- Closes three 95.5 mm petrol-engine cylinders, carries their valves, and keeps gas, coolant and oil apart.
- Datum: deck at the middle spark plug; x toward the exhaust, y toward the chain, z up. Bores at x -4, y 0 and ±108.
- Block: M10 bolts at x -57 and 49, y ±54 and ±162; 8 mm dowels at (-72, 186) and (69, -176); oil feed at (-5, 180).
- Bearing frame (ladder) above: joint at z 126, through two shaft axes at x -52.5 and 42; 19 M6 bolts, two 6 mm dowels. It also carries a control shaft, and its oil channels are open to the joint, where the head closes them.
- Twelve valves, ±20.5 mm from cylinder centres, leaning 11.5° outward, intake stems 5 mm inboard of their shaft: 34 mm tappets, 10 mm guides, 38 mm intake and 32 mm exhaust seat rings.
- Manifold faces at x -119 and 89; M12 spark plugs.
- Chain case: flat face at y 198; M6 holes at x -72 and 66, z 30, and at x -98, -25, 18 and 86, z 90.
- Coolant: in from the block at x -67 and 59, y 0 and ±108, and at x -32 and 24, y ±54; out at x -119, y -170. Oil returns to the block at x 66, y ±54.
- Gas 80 bar, coolant 1.5 bar, oil 5 bar. Leans 30° toward the exhaust.
- 50,000 a year.

Ports, water jacket and oil room cross inside one body, so it has to be cast round cores. I use A356 aluminium in sand. The casting goes out for T6 treatment before it is cut.

The deck is 10 mm thick and the floor between water and oil 6 mm. Tappet bores 41 mm apart leave 7 mm of metal between them. A 7 mm water way rises between each pair of exhaust ports, where heat gathers. The coolant outlet reaches the jacket's roof, so no air stays there.

The joint face passes through both shaft axes, so the lower half bearings are open to a cutter from above. They are cut in one set-up with the dowel holes, which keeps them in line with the frame's halves.

Two slots on the exhaust side, the low one, drain the oil. A 16 mm way through the bearing wall of each end cylinder lets the end bays reach them.

The part in CadQuery (millimetres):

```python
"""Head."""

import cadquery as cq
from math import atan2, copysign, cos, radians, sin, sqrt, tan


class Bank:
    """Sizes of the valves and ports on one side of the head."""

    def __init__(self, x, lean, offset, base, length, seat, throat, bend, flange):
        self.x = x
        self.lean = lean
        self.offset = offset  # of the stem, toward the swinging cam's nose
        self.base = base
        self.length = length
        self.seat = seat
        self.throat = throat
        self.bend = bend
        self.flange = flange


PITCH = 108
CYLINDERS = (PITCH, 0, -PITCH)
PLUGS = [(0, y) for y in CYLINDERS]
SPLIT = 126  # joint face of head and ladder, through both shaft axes
FRONT, REAR = 198, -188  # the front is machined flat for the chain case
LEFT, RIGHT = -116, 86
LEFT_IN, RIGHT_IN = -107, 76
LEFT_WALL, RIGHT_WALL = LEFT_IN + 1, RIGHT_IN - 1  # the head's, under the foot of the ladder's rails
INTAKE = Bank(x=-52.5, lean=-11.5, offset=5, base=14, length=106, seat=38, throat=32, bend=26, flange=-119)
EXHAUST = Bank(x=42, lean=11.5, offset=0, base=17, length=101, seat=32, throat=25, bend=22, flange=89)
BANKS = (INTAKE, EXHAUST)
VALVE_Y = 20.5
VALVE_YS = [y + side * VALVE_Y for y in CYLINDERS for side in (1, -1)]
PLAY, SPLIT_PLAY = 0.04, 0.06  # running clearance in a whole bore, and in a split bearing
REAM = 0.03
LASH = 0.3
ROOF, SEAT_H, BEND_AT = 2, 6.5, 12
BUCKET_D = 34
CROWN = 3
SPRING_AT = 4
GUIDE_AT = 29
GUIDE_D = 10
GUIDE_L = 40
SPRING_L = 40.5
WASHER_D = 30
WASHER_T = 1
POCKET_AT, POCKET_D = SPRING_AT + SPRING_L + WASHER_T, WASHER_D + 0.5  # the pocket centres the spring's foot
SHAFT_D = 17.5
SLEEVE_D = 24
FRONT_D = 26
JOURNAL_D = 24
THRUST, THRUST_D, RELIEF_D = (159.1, 165.5), 43, 35
FRONT_BEARING = 170
CAM_COLLAR = (194.5, 200)
CAM_COLLAR_D = 38
FLOOR, WALL, DECK_T, ISLAND_TOP = 74, 6, 10, 109
BORE_X, BORE_D = -4, 95.5
WELL_D, PLUG_SEAT = 22, 38.5  # spark plug M12 x 1.25, 26.5 reach
HEAD_BOLTS = [(BORE_X + dx, y) for dx in (-53, 53) for y in (-1.5 * PITCH, -PITCH / 2, PITCH / 2, 1.5 * PITCH)]  # M10
HEAD_BOLT_D, SPOT_D, SPOT_Z = 11, 22, FLOOR + 3
CORE_PLUGS = [(-3, y) for y in (PITCH / 2, -PITCH / 2)]
CORE_PLUG_D = 18
CORE_PLUG_Z = FLOOR + 1
CORE_PLUG_L = 12
DRAINS = [(66, y) for y in (PITCH / 2, -PITCH / 2)]
GUTTER_D, GUTTER_L, GUTTER = 16, 26, (67, 91)  # at x and z through two bearing walls: the end bays drain along the bank's low side
WATER_HOLES = [(BORE_X + dx, y) for dx in (-63, 63) for y in CYLINDERS] + [
    (BORE_X + dx, y) for dx in (-28, 28) for y in (PITCH / 2, -PITCH / 2)]
BLOCK_DOWELS = [(-72, 186), (69, -176)]
OIL_FEED, OIL_D = (-5, 180), 8
OUTLET_Y, OUTLET_W, OUTLET_RISE = -170, 17, 20.5  # the coolant outlet reaches up to the jacket's roof, and vents it
JUNCTION, BRIDGE_WAY = 30, 7  # how far behind the flange two ports meet, and the coolant's way up between the exhaust ports
FLANGE_END, STUDS = 161, [(y, z) for y in (-152, -PITCH / 2, PITCH / 2, 152) for z in (-11, 11)]  # manifolds, M8
SENSOR_HOLE = (-19, 160.5)
FRONT_STOCK, CASE_DEPTH = 4, 10
CASE_HOLES = [(-72, 30), (66, 30), (-98, 90), (-25, 90), (18, 90), (86, 90)]  # x and z of the M6 for chain case and tensioner
DRAFT = 1.5
BOLT_D = 6
TAP_DEPTH = 16
FRONT_BOLTS = [(x, 187) for x in (-96, -35, 23, 61)]
SIDE_BOLTS = [(-96, y + 17) for y in CYLINDERS]
SPINE_BOLTS = [(-10, 135), (-4, 29), (-4, 29 - PITCH)]
INTAKE_BOLTS = [(-34, y) for y in CYLINDERS]
EXHAUST_BOLTS = [(61.5, PITCH + 3), (61.5, 0), (61.5, -PITCH)]
REAR_BOLTS = [(x, -196) for x in (-120.5, -16, 70.5)]
LADDER_BOLTS = FRONT_BOLTS + SIDE_BOLTS + SPINE_BOLTS + INTAKE_BOLTS + EXHAUST_BOLTS + REAR_BOLTS
BLIND_COVER_HOLES = [(83, 44.5), (83, -63), (5.5, -28.5)]  # M6
LADDER_DOWELS, DOWEL_D = [(-20, 190), (-4, -183)], 6
HEAD_OUTLINE = [
    (-119, 187), (-113, 190), (-113, FRONT), (98, FRONT), (100, 185), (105, 178), (105, 160),
    (RIGHT, 150), (RIGHT, 87), (100, 87), (100, 70), (RIGHT, 70), (RIGHT, -147), (100, -147), (100, -165), (RIGHT, -165),
    (RIGHT, -176), (97, -176), (97, -192), (88, -192), (88, -209), (58, -209), (56, -195), (42, -195), (40, REAR),
    (23, REAR), (23, -209), (-10, -209, 20), (-44, -204, 20), (-129, -204), (-129, -186), (LEFT, -180), (LEFT, 160), (-119, 170)]
LOWER_OUTLINE = [(-84, FRONT), (80, FRONT), (80, REAR + 2), (-84, REAR + 2)]
VALLEY = [(LEFT_WALL, 148), (-90, 148), (-90, 164), (-80, 164), (-80, 175.5), (-42, 175.5), (-42, 155), (34, 155), (34, 175.5),
          (RIGHT_WALL, 175.5, 8), (RIGHT_WALL, -180, 10), (7, -180), (3, -175.5), (LEFT_WALL, -175.5)]
OIL_W = 3
OIL_RIGHT = 80.2
OIL_LINKS, OIL_LINK_L, OIL_LINK_H = [(OIL_RIGHT, y) for x, y in BLIND_COVER_HOLES[:2]], 32, 4  # in the head, under two cover holes


def group(shapes):
    """Several shapes on one workplane, to join or to cut together."""
    return cq.Workplane().newObject(shapes)


def outline(corners, radius=0, z=0, inset=0):
    """A closed wire through corners, each with its own radius or the common one, drawn inward by inset."""
    points = [cq.Vector(*corner[:2]) for corner in corners]
    sides = list(zip(points, points[1:] + points[:1]))
    ways = [(end - start).normalized() for start, end in sides]
    inward = copysign(1, sum(start.cross(end).z for start, end in sides))
    bends = []
    for corner, point, way_in, way_out in zip(corners, points, ways[-1:] + ways[:-1], ways):
        r = corner[2] if len(corner) > 2 else radius
        turn = inward * atan2(way_in.cross(way_out).z, way_in.dot(way_out))  # negative at a hollow corner
        toward = (way_out - way_in).normalized()
        point = point + toward * (copysign(inset, turn) / cos(turn / 2))
        if r:
            r -= copysign(inset, turn)
        back = r * tan(abs(turn) / 2)
        middle = point + toward * (r / cos(turn / 2) - r)
        bends.append((r, point - way_in * back, middle, point + way_out * back))
    first = bends[-1][3]
    wire = cq.Workplane(origin=(0, 0, z)).moveTo(first.x, first.y)
    for r, start, middle, end in bends:
        wire = wire.lineTo(start.x, start.y)
        if r:
            wire = wire.threePointArc((middle.x, middle.y), (end.x, end.y))
    return wire.close()


def drafted(corners, radius, z0, z1, angle):
    """A prism that narrows from z0 to z1, upward or downward."""
    if not angle:
        return outline(corners, radius, z0).extrude(z1 - z0).val()
    inset = abs(z1 - z0) * tan(radians(angle))
    return cq.Solid.makeLoft([outline(corners, radius, z0).val(), outline(corners, radius, z1, inset).val()], True)


def pad(x0, x1, y0, y1, z0, z1, radius=0, angle=DRAFT):
    return drafted([(x0, y0), (x1, y0), (x1, y1), (x0, y1)], radius, z0, z1, angle)


def turned(profile, plane="XZ"):
    """A solid of revolution from (radius, height), about Z, or about Y if drawn in XY."""
    return cq.Workplane(plane).polyline(profile).close().revolve(360, (0, 0), (0, 1)).val()


def rod(d, y0, y1, x=0, z=0):
    """A cylinder along the shafts."""
    return cq.Solid.makeCylinder(d / 2, y1 - y0, cq.Vector(x, y0, z), cq.Vector(0, 1, 0))


def relief(d, y0, y1, x, z=SPLIT):
    """A cylinder along the shafts whose ends have draft."""
    lean = d / 2 * tan(radians(3))
    return turned([(0, y0), (d / 2, y0 + lean), (d / 2, y1 - lean), (0, y1)], "XY").moved(cq.Location((x, 0, z)))


def post(d, z0, z1):
    return cq.Solid.makeCylinder(d / 2, z1 - z0, cq.Vector(0, 0, z0), cq.Vector(0, 0, 1))


def boss(d, z0, z1, angle=DRAFT):
    height = abs(z1 - z0)
    return cq.Solid.makeCone(d / 2, d / 2 - height * tan(radians(angle)), height, cq.Vector(0, 0, z0), cq.Vector(0, 0, z1 - z0))


def tapped(d, core, depth):
    """A blind tapped hole below z = 0, drilled 3 mm past its thread."""
    return turned([(0, 1), (d / 2, 1), (d / 2, -depth), (core / 2, -depth), (core / 2, -depth - 3), (0, -depth - 3)])


def at(points, shape, z=0):
    """A copy of a shape at each point of the plan."""
    return [shape.moved(cq.Location((x, y, z))) for x, y in points]


def forward(corners, stock):
    """An outline with stock on its front."""
    return [(x, y + stock * (y == FRONT), *radius) for x, y, *radius in corners]


def from_front(points, depth, d=6, core=5, y=FRONT):
    """Blind tapped holes in a face at the chain end, at x and z."""
    return [tapped(d, core, depth).moved(cq.Location((x, y, z), (1, 0, 0), -90)) for x, z in points]


def valve_place(bank, y=0):
    """The middle of a shut valve's face, with z up its stem."""
    return cq.Location((bank.x, y, SPLIT), (0, 1, 0), bank.lean) * cq.Location(
        (bank.offset, 0, -(bank.base + LASH + CROWN + bank.length)))


def port_height(bank):
    knee = valve_place(bank) * cq.Location((0, 0, BEND_AT))
    return knee.toTuple()[0][2] + bank.bend * (1 - abs(sin(radians(bank.lean))))


def flange_plane(bank):
    return cq.Plane((bank.flange, 0, port_height(bank)), (0, 1, 0), (bank.flange, 0, 0))


def port_run(bank, span, d, start, beyond):
    """A round or oblong section carried up the valve's axis, round the bend and out to the flange."""
    knee, out = valve_place(bank) * cq.Location((0, 0, BEND_AT)), copysign(1, bank.x)
    hinge = out * bank.bend
    hinge_x = (knee * cq.Location((hinge, 0, 0))).toTuple()[0][0]

    def section(plane, angle):
        return plane.slot2D(span + d, d, angle) if span else plane.circle(d / 2)

    throat = section(cq.Workplane(), 90).extrude(start - BEND_AT).val().moved(knee)
    bend = section(cq.Workplane(), 90).revolve(90 - abs(bank.lean), (hinge, 0), (hinge, out)).val().moved(knee)
    run = section(cq.Workplane("YZ", origin=(hinge_x, 0, port_height(bank))), 0).extrude(
        out * (abs(bank.flange - hinge_x) + beyond))
    return run.union(group([throat, bend])).val()


def chamber(depth, grow=0):
    """The pent-roof combustion chamber, open downward."""
    def plan(z, inset):
        bore, half, r = BORE_D / 2 + grow + 0.5 - inset, 42 + grow - inset, 10 - inset
        x = half - r
        y = sqrt((bore - r) ** 2 - x ** 2)
        end_x, end_y = x * bore / (bore - r), y * bore / (bore - r)
        turn = atan2(y, x) / 2
        mid_x, mid_y = x + r * cos(turn), y + r * sin(turn)
        return (
            cq.Workplane(origin=(BORE_X, 0, z))
            .moveTo(half, y)
            .threePointArc((mid_x, mid_y), (end_x, end_y))
            .threePointArc((0, bore), (-end_x, end_y))
            .threePointArc((-mid_x, mid_y), (-half, y))
            .lineTo(-half, -y)
            .threePointArc((-mid_x, -mid_y), (-end_x, -end_y))
            .threePointArc((0, -bore), (end_x, -end_y))
            .threePointArc((mid_x, -mid_y), (half, -y))
            .close()
            .val()
        )

    room = cq.Solid.makeLoft([plan(-depth, 0), plan(30, (30 + depth) * tan(radians(3)))], True)
    above = cq.Solid.makeBox(300, 300, 60, cq.Vector(-150, -150, 0))
    roofs = [above.moved(valve_place(bank) * cq.Location((0, 0, ROOF + grow))) for bank in BANKS]
    return cq.Workplane(obj=room).cut(group(roofs)).val()


def outlet(width, depth, stock):
    """The coolant outlet's section, carried inward from the intake flange."""
    return (
        cq.Workplane(flange_plane(INTAKE))
        .workplane(offset=stock)
        .center(OUTLET_Y, -OUTLET_RISE / 2)
        .slot2D(OUTLET_RISE + width, width, 90)
        .extrude(-depth)
    )


def head_outside(stock=0):
    """The head before it is hollowed, with stock on its front, and on deck, joint face and flanges."""
    under = FLOOR - WALL
    body = cq.Workplane(obj=drafted(forward(HEAD_OUTLINE, FRONT_STOCK), 2.5, SPLIT + stock, under, 1))
    body = body.union(group([drafted(forward(LOWER_OUTLINE, FRONT_STOCK - 1.1), 12, under, -stock, 1)]))
    for bank in BANKS:  # port runners and manifold flanges
        out, low, half = copysign(1, bank.x), port_height(bank) - bank.throat / 2 - 5, VALVE_Y + bank.throat / 2 + 6
        runner = cq.Workplane(obj=pad(*sorted((bank.flange - out * 5, out * 60)), -half, half, under + 1, low, 0, 1))
        runner = runner.faces("<Z").edges("|X").fillet(bank.throat / 2 + 4)
        body = body.union(group(at(PLUGS, runner.val())))
        body = body.union(group([
            pad(*sorted((bank.flange - out * 14, bank.flange + out * rise)), -FLANGE_END, FLANGE_END, top, low - 3, 0, 0)
            for rise, top in ((-4.5, under + 2), (stock, low + bank.throat + 13))]))
    body = body.union(outlet(OUTLET_W + 10, 45, stock))  # coolant outlet
    body = body.cut(group([pad(-70, -26, -225, REAR - 1, SPLIT + stock, SPLIT - 18, 4)]))  # room for the drive shaft's collar
    return body.cut(group(at(PLUGS, chamber(stock + 1))))


def head_island(top):
    """What stands in the valley round one cylinder: bucket housing, bearing wall, plug tower and bolt bosses."""
    foot, plan = FLOOR - 1, [(-68, -42), (-30, -42), (-10, -33), (4, -33), (24, -42), (62, -42)]
    island = cq.Workplane(obj=drafted(plan + [(x, -y) for x, y in reversed(plan)], 12, foot, ISLAND_TOP, 2))
    island = island.faces(">Z").edges().fillet(2.5)
    notches = [(bank.x + bank.offset, side * VALVE_Y) for bank in BANKS for side in (1, -1)]
    island = island.cut(group(at(notches, pad(-29, 29, -10.5, 10.5, ISLAND_TOP + 1, 100, 4, 8))))  # for the cams' noses
    island = island.union(group([
        pad(-112, 80, -8.6, 8.6, foot, top), pad(50, 88, -39, 39, foot, FLOOR + 11, 0, 25), boss(37, foot, top),
        pad(-15, 7, -40, 40, foot, top, 10.5), pad(-125, -87, -5, 40, foot, top, 9),
        pad(-125, -75, 26.5, 45, foot, top, 4)]))  # the last shuts in the oil under a control shaft bearing
    drains = [rod(10, -50, 50, bank.x + bank.offset - 45 * tan(radians(bank.lean)), FLOOR + 7) for bank in BANKS]
    return island.cut(group(drains)).val()  # drains and vents the spring pockets


def head_valley(stock=0):
    """The oil room that holds the valve gear, with its ribbed walls and its drains."""
    top = SPLIT + stock
    rib = cq.Solid.makeCone(2.5, 1.8, top - FLOOR + 3).rotate((0, 0, 0), (0, 1, 0), 3.5).moved(cq.Location((-3, 0, FLOOR - 1)))
    side = [y + 5.5 * n for y in (PITCH / 2, -PITCH / 2) for n in range(-2, 3)] + [sign * y for y in (152, 157.5, 163) for sign in (1, -1)]
    ribs = at([(RIGHT_WALL, y) for y in side], rib) + at(
        [(13 + 5.5 * n, -180) for n in range(10)], rib.rotate((0, 0, 0), (0, 0, 1), -90))
    bosses = at([SENSOR_HOLE], boss(20, FLOOR - 2, top + 2)) + at([SPINE_BOLTS[0], EXHAUST_BOLTS[0]], boss(18, FLOOR - 2, top + 2))
    spots = at(HEAD_BOLTS, boss(SPOT_D - 0.5, FLOOR - 1, SPOT_Z + stock, 3)) + at(
        CORE_PLUGS, boss(30, FLOOR - 1, CORE_PLUG_Z + stock, 30))
    below = pad(-99, 99, 0, FRONT, FLOOR, top, 0, 0)
    return (
        cq.Workplane(obj=drafted(VALLEY, 3.5, top, FLOOR, 2))
        .cut(group(at(PLUGS, head_island(top + 1))))
        .cut(group(ribs + bosses))
        .union(group([rod(GUTTER_D, y - GUTTER_L / 2, y + GUTTER_L / 2, *GUTTER) for y in CYLINDERS[::2]]))
        .cut(group(spots))
        .union(group([relief(RELIEF_D, 150, FRONT_BEARING + 0.7, bank.x).intersect(below) for bank in BANKS]))
        .union(group(at(DRAINS, pad(-4, 4, -13, 13, -stock, FLOOR + 1, 3.8, 0))))
    )


def head_ports(bank, stock=0):
    """One cylinder's two ports, which join before the flange."""
    guide = boss(20, bank.length - POCKET_AT, bank.length - GUIDE_AT - GUIDE_L + 1, 5)
    return (
        cq.Workplane(flange_plane(bank))
        .workplane(offset=stock)
        .rect(2 * VALVE_Y, bank.throat - 4)
        .extrude(-JUNCTION - stock)
        .union(group(at([(0, VALVE_Y), (0, -VALVE_Y)], port_run(bank, 0, bank.throat, -1, stock))))
        .cut(group([guide.moved(valve_place(bank, side * VALVE_Y)) for side in (1, -1)]))
        .val()
    )


def stem_wall(bank, d, z, height):
    """An oblong block round a cylinder's two stems, from z up the stems."""
    return cq.Workplane(origin=(0, 0, z)).slot2D(2 * VALVE_Y + d, d, 90).extrude(height).val().moved(valve_place(bank))


def head_jacket(stock=0):
    """The water jacket, with its openings in the deck and its outlet."""
    near, far = WELL_D / 2, EXHAUST.flange - JUNCTION - 4.5
    bridge_way = [(near, 0), (far, 0), (far, FLOOR), (near + 5, FLOOR), (near + 5, PLUG_SEAT - 2), (near, PLUG_SEAT - 7)]
    walls = (
        cq.Workplane(obj=post(WELL_D + 9, 0, FLOOR))
        .union(group([port_run(bank, 2 * VALVE_Y, bank.throat + 9, 3, 0) for bank in BANKS]))
        .cut(cq.Workplane("XZ").polyline(bridge_way).close().extrude(BRIDGE_WAY / 2, both=True))
        .union(group([chamber(0, 8)]))
    )
    for bank in BANKS:
        walls = walls.union(group([
            stem_wall(bank, BUCKET_D + 10, bank.length - POCKET_AT - WALL, 30),
            stem_wall(bank, bank.seat + 2 * WALL - 1, ROOF, SEAT_H + WALL - 0.5)]))
    walls = walls.union(group([stem_wall(INTAKE, 22, 30, 30)]))
    walls = walls.union(group([post(22, 30, 60).moved(valve_place(EXHAUST, side * VALVE_Y)) for side in (1, -1)]))

    inside = [(x - WALL * x / abs(x), y - WALL * y / abs(y)) for x, y in LOWER_OUTLINE]
    jacket = cq.Workplane(obj=drafted(inside, 8, FLOOR - WALL, DECK_T, 1))
    jacket = jacket.cut(group(
        at(PLUGS, walls.val()) + at(HEAD_BOLTS, post(26, 0, FLOOR)) + at(BLOCK_DOWELS, post(20, 0, FLOOR))
        + at([OIL_FEED], pad(-9, 9, -9, 25, 0, FLOOR, 8.5)) + at(DRAINS, pad(-11, 20, -21, 21, 0, FLOOR, 8))))
    jacket = jacket.cut(group(
        at([(EXHAUST.flange, y) for y in (STUDS[0][0], STUDS[-1][0])], pad(-22, 0, -10, 10, 0, FLOOR, 5, 0))  # behind the end studs
        + at([(CASE_HOLES[1][0], BLOCK_DOWELS[0][1])], post(20, 0, FLOOR))
        + at(CORE_PLUGS, boss(29, FLOOR, CORE_PLUG_Z - CORE_PLUG_L, 5))))
    jacket = jacket.union(group(
        at(WATER_HOLES, post(12, -stock, DECK_T + 3))
        + at(CORE_PLUGS, post(14, CORE_PLUG_Z - CORE_PLUG_L - 1, CORE_PLUG_Z + stock))))
    return jacket.union(outlet(OUTLET_W, 48 + stock, stock)).val()


def bearings():
    """Diameter, ends and x of each plain bearing between head and ladder."""
    # Each half is cut in one set-up with its dowel holes, for want of a line borer
    seats = [(FRONT_D, THRUST[1], CAM_COLLAR[0] + 1, bank.x) for bank in BANKS] + [(SHAFT_D + SPLIT_PLAY - PLAY, REAR - 3, -170, INTAKE.x)]
    return seats + [(d, y - 12, y + 12, bank.x) for bank, d in ((INTAKE, SLEEVE_D), (EXHAUST, JOURNAL_D)) for y in CYLINDERS]


def saddles():
    """The bearings, and the reliefs for the sprocket collars."""
    face, rim = CAM_COLLAR[0] - 1, CAM_COLLAR_D / 2 + 1.5
    collar = turned([(0, face - 4), (14, face - 3), (15, face - 0.9), (rim, face), (rim, FRONT + 8), (0, FRONT + 8)], "XY")
    return [rod(d, y0, y1, x, SPLIT) for d, y0, y1, x in bearings()] + at([(bank.x, 0) for bank in BANKS], collar, SPLIT)


def valve_bores(bank):
    """Seat pocket, guide bore, spring pocket and bucket bore of each valve in a bank."""
    floor, pocket = bank.length - POCKET_AT, ROOF + SEAT_H
    bore = turned([(0, -12), (bank.seat / 2, -12), (bank.seat / 2, pocket), (GUIDE_D / 2, pocket), (GUIDE_D / 2, floor), (POCKET_D / 2, floor),
                   (POCKET_D / 2, floor + 4), (BUCKET_D / 2, floor + 4), (BUCKET_D / 2, 130), (0, 130)])
    return [bore.moved(valve_place(bank, y)) for y in VALVE_YS]


def thrust_groove(x, ends, length, z, depth):
    """A milled slot that locates a shaft by its flange."""
    return pad(x - length / 2, x + length / 2, ends[0] - 0.05, ends[1] + 0.05, z, z - depth, 3, 0)


# Cast in sand, for want of a gravity die
# The casting goes out for solution treatment and ageing (T6) before it is cut, for want of a furnace
link = cq.Workplane().slot2D(OIL_LINK_L, OIL_W, 90).extrude(-OIL_LINK_H).val()
plug_well = turned([(0, 5), (6, 5), (6, PLUG_SEAT), (WELL_D / 2, PLUG_SEAT), (WELL_D / 2, SPLIT), (0, SPLIT)])
stud_holes = [
    hole.moved(cq.Location(flange_plane(bank)) * cq.Location((y, z, 0)))
    for bank, hole in zip(BANKS, (post(8, -18, 1), tapped(8, 6.8, 11))) for y, z in STUDS]

head = head_outside()
head = head.cut(head_valley())
head = head.cut(group([head_jacket()] + at(PLUGS, head_ports(INTAKE)) + at(PLUGS, head_ports(EXHAUST))))
head = head.cut(group(
    valve_bores(INTAKE) + valve_bores(EXHAUST)
    + [thrust_groove(bank.x, THRUST, THRUST_D + 7, SPLIT, THRUST_D / 2 + 1) for bank in BANKS]))
head = head.cut(group(saddles()))
head = head.cut(group(
    [pad(-150, 150, FRONT, FRONT + 9, -1, SPLIT + 1, 0, 0)] + from_front(CASE_HOLES, CASE_DEPTH) + at(OIL_LINKS, link, SPLIT)))
head = head.cut(group(
    at(PLUGS, plug_well) + at(HEAD_BOLTS, post(HEAD_BOLT_D, 0, SPLIT)) + at(BLOCK_DOWELS, post(8, 0, 10))
    + at(CORE_PLUGS, post(CORE_PLUG_D, CORE_PLUG_Z - CORE_PLUG_L - 1, CORE_PLUG_Z)) + at([OIL_FEED], post(OIL_D, 0, SPLIT))
    + at(LADDER_BOLTS + [SENSOR_HOLE], tapped(BOLT_D, 5, TAP_DEPTH), SPLIT) + at(LADDER_DOWELS, post(DOWEL_D - REAM, -8, 0), SPLIT)
    + stud_holes))

result = head
```
